- Carries the pull of an underwater vehicle's tether along the centre line into a steel cross beam.
- Datum: the beam's rear face. The beam is 38.1 mm square, and its top lies against the deck's underside.
- The deck, which ends 447 mm behind the datum, is bolted down to this part by two M6 bolts at 258 and 429 mm. Each runs in a steel sleeve of 9.53 mm outside diameter.
- Two steel cheeks, 3 mm thick, stand on its left and right faces from 325 to 419 mm. Between them hangs the tether grip's lug, 25.2 mm wide.
- Load: 1500 N aft, 85 mm below the deck's underside.
- Immersed in sea water; 12 a year.

Two things settle the section: the cheeks must stand just over 25.2 mm apart, and the pull acts well below the deck. A 25.4 mm square tube gives the lug 0.2 mm of play and offers flat faces to deck and cheeks.

With the tube's axis 12.7 mm under the deck, the lever is 72 mm and the moment 1500 x 0.072 = 108 N m. A wall of 1.6 mm has a section modulus of about 1100 mm³, so bending stays at or below about 100 MPa in the undrilled tube. The forward bolt's cross hole leaves about 700 mm³: with no help from deck or sleeve, bending there reaches about 155 MPa, and the straight pull adds 13 MPa. 316 yields at about 205 MPa, still above their sum, and welds to the beam.

The tube is sawn to 443 mm, 4 mm short of the deck's end. Its two cross holes are 9.7 mm for the sleeves, which keep the bolts from crushing the thin walls. Each mouth is countersunk 1 mm, so that the sleeve's weld can be dressed flush where the deck bears. The open end's edges are broken by 0.4 mm for the fitters' hands.

CAD program (CadQuery, mm):

```python
"""Tow spine. Takes the tether's pull along the centre line into the cross beam.

y runs aft, and the beam's rear face is at y = 43.1; z runs up from the tube's axis.
"""

import cadquery as cq

CENTRE_Y = -80  # the vehicle's centre of mass, from which the beam is placed
BEAM = 38.1
SPINE, SPINE_WALL, SPINE_END, SPINE_BREAK, SPINE_BOLT_Y = 25.4, 1.6, 486, 0.4, (301, 472)
SPINE_HOLE = 9.7
WELD_CHAMFER = 1
SADDLE_H = 85
BEAM_Y = CENTRE_Y + SADDLE_H + BEAM / 2

SPINE_BOLTS = [(0, y) for y in SPINE_BOLT_Y]


def box_section(side, wall, start, end):
    """Square stainless tube."""
    r = round(1.75 * wall)
    plane = cq.Workplane("XZ", origin=(0, start, 0))
    inside = side - 2 * wall
    bore = plane.rect(inside, inside).extrude(start - end).edges("|Y").fillet(r - wall)
    return plane.rect(side, side).extrude(start - end).edges("|Y").fillet(r).cut(bore)


root = BEAM_Y + BEAM / 2
part = box_section(SPINE, SPINE_WALL, root, SPINE_END)
part = part.faces(">Y").edges().chamfer(SPINE_BREAK)

bolts = cq.Workplane("XY", origin=(0, 0, -SPINE)).pushPoints(SPINE_BOLTS).circle(SPINE_HOLE / 2).extrude(2 * SPINE)
part = part.cut(bolts)
part = part.faces("<Z or >Z").edges("%CIRCLE").chamfer(WELD_CHAMFER)

result = part
```
